- Lies on top of a drone's carbon lift propeller, under the heads of the screws that hold it.
- Datum: the hub's top face, on the rotor's axis.
- The hub is 32 mm in diameter. The motor's 10 mm shaft ends 1 mm below the datum.
- Four M3 × 25 button-head screws on a 20 mm circle; the heads are 5.7 mm across.
- From the datum down to the motor's thread is 19 mm. At least 3 mm of each screw must engage.
- Load: the propeller pulls up with 100 N at peak, 25 N per screw, besides the screws' preload. The carbon must not be crushed.
- Rain, and up to 5,800 rpm.
- 240 a year.

Four bare screw heads would press on only about 65 mm² of carbon. Through 2 mm of aluminium the pressure widens at about 30° to a circle of 8 mm round each screw: some 165 mm² in all, two and a half times as much. A disc of 30 mm diameter holds these circles whole, and its edge stays within the 32 mm hub.

The screws' length leaves 25 − 19 = 6 mm for plate and thread. A plate of 2 mm keeps 4 mm of engagement, above the 3 mm asked for.

The holes are 3.4 mm, with a 10 mm opening in the middle in line with the shaft. All of them are plain through-holes, so the piece is cut by laser from 6061-T6 sheet in one step, with no machining. It is tumbled to take off the burrs, which would otherwise mark the carbon, and anodised against the weather. It is the same on both faces and can't be fitted upside down.

The model, in CadQuery:

```python
"""Propeller plate."""

import cadquery as cq

CLEAR = {2: 2.4, 2.5: 2.9, 3: 3.4, 4: 4.5, 5: 5.5, 6: 6.6}  # clearance holes
MOTOR_SHAFT = 10
PROP_BOLTS = 20
PROP_PLATE = 2


plate = (
    cq.Workplane("XY")
    .circle(PROP_BOLTS / 2 + 5)
    .circle(MOTOR_SHAFT / 2)
    .polarArray(PROP_BOLTS / 2, 45, 360, 4)
    .circle(CLEAR[3] / 2)
    .extrude(PROP_PLATE)
)

result = plate
```
